Inside the shin tube of a prosthetic knee, a spring, its seat plate and a piston need a common guide. It screws up into a steel body with an M22 x 1 thread that starts at a flat shoulder, the datum here. Below the shoulder it lies in a tube of 26 mm bore and may reach 40 mm down; above, it may rise 9 mm. The piston is 18.3 mm across, and its lower end moves between 5.8 and 14.5 mm below the datum. The seat plate, 17.5 mm across, has its underside 28.8 mm down and must be adjustable from below by 2 mm down and 1 mm up, with a hex key. The spring pushes with up to 105 N. Water that gets in must get out. 2,000 a year are wanted, and weight counts.

Some 105 N is little for a metal tube, so weight and a smooth bore decide: aluminium 6061-T6, turned from bar in two chuckings and anodised against wear and sweat.

The bore is 18.5 mm, with 0.2 mm of play for the piston, in a 21.5 mm body with 1.5 mm of wall. A 24.5 mm collar seats against the shoulder and still passes the shin tube with 0.75 mm all round. Above it a relief groove lets the thread finish before the collar, so the collar seats fully.

The lower end is 34.8 mm below the shoulder. Its 4 mm floor holds an M5 set screw, which moves the seat plate, and leaves just the 2 mm the plate needs to go down. The spanner's hexagon, 17 mm across flats, is narrower than the bore; it is therefore only 3 mm high, so that it stays within the solid floor. Two 2 mm holes drain the housing. In the floor beside the screw they would be shut with the plate fully down, as it then lies flat on the floor and covers all within 8.75 mm of the axis. They are therefore in the wall, one on each side, where the 0.5 mm gap round the plate leads the water to them. One drill goes through both, centred 0.8 mm above the floor, and cuts a groove 0.2 mm deep across it, which drains the floor as well.

CAD program (CadQuery, mm):

```python
"""Spring housing, upright, with z = 0 at its lower end; the shoulder is at z = 34.8."""

import math

import cadquery as cq

LEAD_IN = 0.4
EAR_LEAD_IN = 0.7
TUBE_DEPTH = 35
HOUSING_THREAD = 22
HOUSING_Z, HOUSING_L, HOUSING_BORE, HOUSING_MOUTH, HOUSING_FLOOR, HOUSING_OD = 0.2, 42.8, 18.5, 0.5, 4, 21.5
HOUSING_COLLAR_D, HOUSING_COLLAR_T, HOUSING_RELIEF_D, HOUSING_RELIEF_W, HOUSING_FLATS, HOUSING_FLAT_L = 24.5, 2.5, 20.6, 2, 17, 3
ADJUSTER_D = 5
HOUSING_DRAIN_D, HOUSING_DRAIN_RISE = 2, 0.8  # the holes' axis lies so far above the floor

shoulder = TUBE_DEPTH - HOUSING_Z
r, c, g, t = HOUSING_OD / 2, HOUSING_COLLAR_D / 2, HOUSING_RELIEF_D / 2, HOUSING_THREAD / 2
housing = (
    cq.Workplane("XZ")
    .polyline([
        (ADJUSTER_D / 2, 0), (r - LEAD_IN, 0), (r, LEAD_IN),
        (r, shoulder - HOUSING_COLLAR_T), (c, shoulder - HOUSING_COLLAR_T), (c, shoulder),
        (g, shoulder), (g, shoulder + HOUSING_RELIEF_W), (t, shoulder + HOUSING_RELIEF_W),
        (t, HOUSING_L - EAR_LEAD_IN), (t - EAR_LEAD_IN, HOUSING_L),
        (HOUSING_BORE / 2 + HOUSING_MOUTH, HOUSING_L), (HOUSING_BORE / 2, HOUSING_L - HOUSING_MOUTH),
        (HOUSING_BORE / 2, HOUSING_FLOOR), (ADJUSTER_D / 2, HOUSING_FLOOR),
    ])
    .close()
    .revolve(360, (0, 0), (0, 1))
)

flats = (
    cq.Workplane("XY")
    .circle(HOUSING_COLLAR_D)
    .polygon(6, HOUSING_FLATS / math.cos(math.pi / 6))
    .extrude(HOUSING_FLAT_L)
)

# drains, drilled through both walls at once, with a shallow groove across the floor
drains = (
    cq.Workplane("XZ", origin=(0, 0, HOUSING_FLOOR + HOUSING_DRAIN_RISE))
    .circle(HOUSING_DRAIN_D / 2)
    .extrude(HOUSING_COLLAR_D / 2, both=True)
)

result = housing.cut(flats).cut(drains)
```
